A drone stands on two level carbon tubes, 20 mm outside and 284 mm long, and each tube end needs a foot. That makes 80,000 a year.

The foot has to grip the bare tube end and stay on when the aircraft is dragged or lands on grass, tarmac or a wet roof, from -20 to 50 °C in sun and rain. The tube's axis is the datum. A clamp of 25.2 mm diameter sits round the middle of the tube, to 46 mm either side, and should not carry the aircraft's weight on flat ground. In a 3 g landing each foot takes 66 N. Crews should be able to replace a worn one by hand.

Grip, a soft landing and a push fit all point to rubber. EPDM stands sun, ozone and cold, and moulds in one piece over a core.

The bore is 19.5 mm, 0.5 mm under the tube, so the cap holds by its own stretch over about 32 mm of length and needs no glue. The mouth opens to 20.8 mm to start it on the tube. A 3 mm end wall covers the tube's cut edge.

Outside it is 26 mm, which leaves a wall of 3.25 mm and lifts the clamp 0.4 mm off flat ground. That is little: in a hard landing the rubber gives and the clamp may touch. The far end is rounded by 3 mm and the mouth end tapers, so that the cap slides over grass and edges and isn't peeled off.

The part in build123d (millimetres):

```python
"""Skid cap."""

import math
from build123d import *

SKID_D = 20
FOOT_D = 26
FOOT_L = 36
HERE = Location()
FORWARD = Rot(X=90)


def outline(corners, inset=0):
    """A sketch through corners (x, y) or (x, y, radius), drawn in by inset."""
    spots = [Vector(c[0], c[1]) for c in corners]
    hand = math.copysign(1, sum(a.cross(b).Z for a, b in zip(spots, spots[1:] + spots[:1])))
    turns = []
    for k, corner in enumerate(corners):
        a, b = (spots[k] - spots[k - 1]).normalized(), (spots[(k + 1) % len(spots)] - spots[k]).normalized()
        at = spots[k] + Vector(-a.Y - b.Y, a.X + b.X) * (hand * inset / (1 + a.dot(b)))
        if len(corner) < 3:
            turns.append([at])
            continue
        radius, half = max(corner[2] - inset * hand * math.copysign(1, a.cross(b).Z), 0.3), math.acos(a.dot(b)) / 2
        run = radius * math.tan(half)
        turns.append([at - a * run, at + (b - a).normalized() * (radius / math.cos(half) - radius), at + b * run])
    edges = []
    for turn, following in zip(turns, turns[1:] + turns[:1]):
        if len(turn) == 3:
            edges.append(Edge.make_three_point_arc(*turn))
        edges.append(Edge.make_line(turn[-1], following[0]))
    return Face(Wire(edges))


def turned(profile, on=HERE, mode=Mode.ADD):
    """A revolve of (radius, z) or (radius, z, fillet) about z."""
    return revolve(on * FORWARD * outline(profile), Axis(on.position, Plane(on).z_dir), mode=mode)


with BuildPart() as foot:
    turned([(0, 0), (FOOT_D / 2, 0, 3), (FOOT_D / 2, FOOT_L - 8), (FOOT_D / 2 - 1.3, FOOT_L), (SKID_D / 2 + 0.4, FOOT_L), (SKID_D / 2 - 0.25, FOOT_L - 1), (SKID_D / 2 - 0.25, 3), (0, 3)])

result = foot.part
```
